A small racing quadcopter carries its 5.5 g video camera between two uprights, and this is one of them; the pilot sets the camera's angle by hand, and friction at the upright must hold it. Measured from the pivot axis, where the camera has an M2 side thread, the lower plate's top face is 17 mm below and the upper plate's underside 10 mm above. The plates are 3 and 1.5 mm thick, and each has a slot 4.2 mm long and 1.8 mm wide, centred 2.8 mm behind the axis. A propeller's tip circle passes 6.8 mm ahead of the axis and a motor lead 6.3 mm behind it. The craft flies outdoors and crashes often, and we need 10,000 uprights a year.

The upright has to stand square between two plates without screws of its own, so it plugs into their slots. It is routed from 1.5 mm carbon laminate, light and stiff, which leaves 0.3 mm of play in the 1.8 mm slots for uneven sheet.

The body is 27 mm high, the full distance between the plates. A 4 mm tab at each end goes through the plate and ends flush with its far face. Round reliefs of 1.1 mm beside the tabs remove the radius that the cutter would leave there, so the shoulder ahead of each tab seats flat.

The body runs from 2.7 mm ahead of the pivot to 5.7 mm behind it. Measured along the sheet, that stops 4 mm short of the propeller's path and 0.6 mm short of the motor lead. The tabs have 0.1 mm of play toward the tail, which leaves 0.5 mm. With its rear edge at 6.2 mm the body would stop only 0.1 mm short, and the same play would let the sharp carbon edge touch the lead and chafe through its insulation. The reliefs behind the tabs reach 5.9 mm and so open through the rear edge, but the upright seats on the shoulders ahead of the tabs. A 2.2 mm hole passes the M2 screw, which is both pivot and clamp, with 1.6 mm of sheet left in front of it.

The part in CadQuery (millimetres):

```python
"""Camera cheek. Lies flat, with its origin on the camera's pivot: x points to the tail, y up."""

import cadquery as cq

PAD_T = 3  # thickness of the pads under the lower plate
PLATE_Z, PLATE_T = PAD_T, 3  # without a battery the craft stands on its pads
DECK_Z = PLATE_Z + PLATE_T
M2_CLEAR = 2.2
POST_L = 27
TOP_Z, TOP_T = DECK_Z + POST_L, 1.5
CHEEK_T, CHEEK_FRONT, CHEEK_BACK, CHEEK_R = 1.5, -30.7, -22.3, 0.6  # the back stays 0.5 off the motor lead when the tabs take up their play
TAB_W, TAB_Y, DOG_BONE_D = 4, -25.2, 1.1
PIVOT_Y = -28
PIVOT_Z = DECK_Z + 17

low, high, tab = DECK_Z - PIVOT_Z, TOP_Z - PIVOT_Z, TAB_Y - PIVOT_Y
outline = (
    cq.Workplane("XY")
    .center((CHEEK_FRONT + CHEEK_BACK) / 2 - PIVOT_Y, (low + high) / 2)
    .rect(CHEEK_BACK - CHEEK_FRONT, POST_L)
    .extrude(CHEEK_T)
    .edges("|Z")
    .fillet(CHEEK_R)
)
tabs = (
    cq.Workplane("XY")
    .center(tab, (low - PLATE_T + high + TOP_T) / 2)
    .rect(TAB_W, PLATE_T + POST_L + TOP_T)
    .extrude(CHEEK_T)
    .edges("|Z")
    .fillet(CHEEK_R / 2)
)
dog_bones = (
    cq.Workplane("XY")
    .center(tab, (low + high) / 2)
    .rarray(TAB_W + DOG_BONE_D, POST_L, 2, 2)
    .circle(DOG_BONE_D / 2)
    .extrude(CHEEK_T)
)
cheek = (
    outline.union(tabs)
    .cut(dog_bones)  # lets the shoulders seat
    .faces(">Z")
    .workplane(origin=(0, 0, 0))
    .hole(M2_CLEAR)
)

result = cheek
```
